Nine of these sheets, bonded together, make the iron core of a small brushless motor with nine coils, and 720,000 sheets are needed a year. The core slides on a 5.2 mm tube with a half-round keyway, 1.0 mm in diameter and centred 2.85 mm from the axis, and has 3.2 mm of height to fill inside a ring of twelve magnets with an 11.4 mm bore. Each tooth is insulated with 0.1 mm of epoxy and takes 16 turns of 0.2 mm wire, and at 53,200 rpm the field alternates at 5.3 kHz.

At 5.3 kHz eddy currents are the main worry, so the core has to be thin, insulated sheet. Nine sheets of 0.35 mm M270-35A make 3.15 mm. Sheets of 0.2 mm would cut the eddy loss to a third but take more pieces; I accept the heat. At 720,000 a year a progressive stamping die pays. The sheets are then deburred and phosphated, so that they don't touch metal to metal.

The outside is 11.0 mm, which leaves a 0.2 mm air gap. Teeth are 1.1 mm wide and spread into shoes at the rim. The 0.8 mm slot mouths still pass the 0.2 mm wire after coating. The bore is 5.26 mm, for a film of glue on the tube, and a half-round key of 0.94 mm lines up the slots from sheet to sheet.

The model, in CadQuery:

```python
"""Stator lamination."""

from math import cos, radians, sin
import cadquery as cq

TUBE_D = 5.2
STATOR_D = 11
TEETH = 9
GLUE = 0.06
SHEET_T = 0.35
BACK_IRON_R, TOOTH_W, SHOE_X, SLOT_MOUTH = 3.3, 1.1, 4.9, 0.8
KEY_AT, KEYWAY_D = 2.85, 1.0  # a half-round key lines the sheets up and clocks the stack on the tube


def both_sides(half):
    """A whole outline from its left half."""
    return half + [(x, -y) for x, y in reversed(half)]


def stator_slot():
    """One slot, about the x axis, out through the rim."""
    half, mouth, flank, corner = radians(180 / TEETH), SLOT_MOUTH / 2, TOOTH_W / 2, 0.15

    def tooth(along, across):
        return along * cos(half) + across * sin(half), along * sin(half) - across * cos(half)

    lip = (SHOE_X - mouth * sin(half)) / cos(half)
    outline = both_sides([(STATOR_D / 2 + 0.3, mouth), (lip, mouth), tooth(SHOE_X, flank), tooth(BACK_IRON_R, flank)])
    return (
        cq.Workplane("XY")
        .polyline(outline)
        .close()
        .extrude(SHEET_T)
        .edges("|Z")
        .filter(lambda e: e.Center().x < SHOE_X)
        .fillet(corner)
    )


slots = (
    cq.Workplane("XY")
    .polarArray(0, 180 / TEETH, 360, TEETH)
    .eachpoint(stator_slot().val())
)
key = cq.Workplane("XY").center(KEY_AT, 0).circle((KEYWAY_D - GLUE) / 2).extrude(SHEET_T)

sheet = (
    cq.Workplane("XY")
    .circle(STATOR_D / 2)
    .circle((TUBE_D + GLUE) / 2)
    .extrude(SHEET_T)
    .cut(slots)
    .union(key)
)

result = sheet
```
